- Protects a soft lithium pack, 50 x 30 x 10 mm, on the forearm of a hand prosthesis, under a thin flexible skin.
- Knocks against tables and door frames must go round the cells, not into them.
- The pack may swell by up to 1 mm in thickness.
- Below is a hard floor plate of 53.6 x 33.6 mm, corners 2 mm; the pack lies on it, and this part stands on it.
- A soft rim, 53.1 x 33.1 mm inside, grips the lowest 3.8 mm.
- Leads leave at the middle of one short end, 5.2 mm above the plate.
- Foam strips, 24 x 4 x 2 mm, hold the pack down at both ends.
- Height above the plate at most 17 mm, and no sharp edges under the skin.
- 100 a year.

A knock should pass from roof to walls to floor without touching the pack. That calls for a stiff cap with free room inside. Sintered PA12 gives a roof of varying thickness without a tool.

The room is 50.6 x 30.6 x 11.4 mm: 0.3 mm of play round the pack, and 1.4 mm above it for swelling. The foam strips are squeezed into that gap and keep the pack from rattling.

Walls are 1.5 mm. The roof is crowned, 3.2 mm thick in the middle, where a blow bends it most, and 1.2 mm at the eaves. Plain slopes at the ends would meet the walls in creases of 51 degrees, and of about 70 at the corners, and miss the need for no sharp edges under the skin. So the upright corners and the whole upper rim are rounded to 2 mm. Within that rim the crown rises on all sides in three slopes, and no edge between them turns by more than 10 degrees. The thinnest places are at the room's four upper corners, where the rounding leaves 0.93 mm. In all it is 53.6 x 33.6 x 14.6 mm, 0.5 mm over the soft rim, which holds it by its grip.

A notch 6 mm wide and 6.5 mm high lets the leads out at one end. Square edges there would be sharp under the skin and chafe the leads, so they are rounded to 0.5 mm inside and out, and the notch's upper corners to 1 mm.

The part in FreeCAD (millimetres):

```python
"""Battery guard. A hard cap over the soft pack. It stands on its floor, so a knock goes round the cells"""

import FreeCAD as App
import Part
from FreeCAD import Vector

PACK = (50, 30, 10)
GUARD_T = 1.5
GUARD_R = 2
GUARD_PLAY = 0.3
GUARD_ROOF = (1.2, 3.2)  # at the eaves, in the middle
GUARD_CROWN = [(GUARD_ROOF[0], 2.2, 2.2), (2.2, 4.2, 6.5), (2.8, 6.2, 10.3), (GUARD_ROOF[1], 9.2, 14.8)]  # the roof's thickness, and how far in from the ends and the sides
SWELL = 1.4
LEAD_NOTCH = (6, 6.5)
NOTCH_R = 1
NOTCH_EDGE_R = 0.5
GUARD_ROOM = (PACK[0] + 2 * GUARD_PLAY, PACK[1] + 2 * GUARD_PLAY, PACK[2] + SWELL)
GUARD = (GUARD_ROOM[0] + 2 * GUARD_T, GUARD_ROOM[1] + 2 * GUARD_T, GUARD_ROOM[2] + GUARD_ROOF[1])


def rounded_rectangle(length, width, radius, z):
    x, y = length / 2 - radius, width / 2 - radius
    corners = [(x, y), (-x, y), (-x, -y), (x, -y)]
    arcs = [Part.makeCircle(radius, Vector(cx, cy, z), Vector(0, 0, 1), 90 * i, 90 * i + 90)
            for i, (cx, cy) in enumerate(corners)]
    edges = []
    for i, arc in enumerate(arcs):
        following = arcs[(i + 1) % 4]
        edges += [arc, Part.LineSegment(arc.Vertexes[-1].Point, following.Vertexes[0].Point).toShape()]
    return Part.Wire(edges)


length, width = GUARD[:2]
guard = Part.makeBox(length, width, GUARD_ROOM[2] + GUARD_ROOF[0], Vector(-length / 2, -width / 2, 0))
guard = guard.makeFillet(GUARD_R, [e for e in guard.Edges if e.CenterOfMass.z > 1])  # no sharp edge under the skin

crown = Part.makeLoft([rounded_rectangle(length - 2 * from_end, width - 2 * from_side, GUARD_T, GUARD_ROOM[2] + thickness)
                       for thickness, from_end, from_side in GUARD_CROWN], True, True)
guard = guard.fuse(crown)

room = Part.makeBox(*GUARD_ROOM, Vector(-GUARD_ROOM[0] / 2, -GUARD_ROOM[1] / 2, 0))
guard = guard.cut(room)

# the lead notch, open toward the floor
notch = Part.makeBox(length, LEAD_NOTCH[0], 2 * LEAD_NOTCH[1], Vector(-length, -LEAD_NOTCH[0] / 2, -LEAD_NOTCH[1]))
notch = notch.makeFillet(NOTCH_R, [e for e in notch.Edges if e.BoundBox.XLength > length / 2])
guard = guard.cut(notch)

notch_edges = [e for e in guard.Edges
               if abs(e.CenterOfMass.y) < LEAD_NOTCH[0] and 1 < e.CenterOfMass.z < LEAD_NOTCH[1] + 1
               and abs(e.CenterOfMass.x + (length - GUARD_T) / 2) > 0.5]
guard = guard.makeFillet(NOTCH_EDGE_R, notch_edges)  # its edges on both faces of the wall

result = guard
Part.show(result)
```
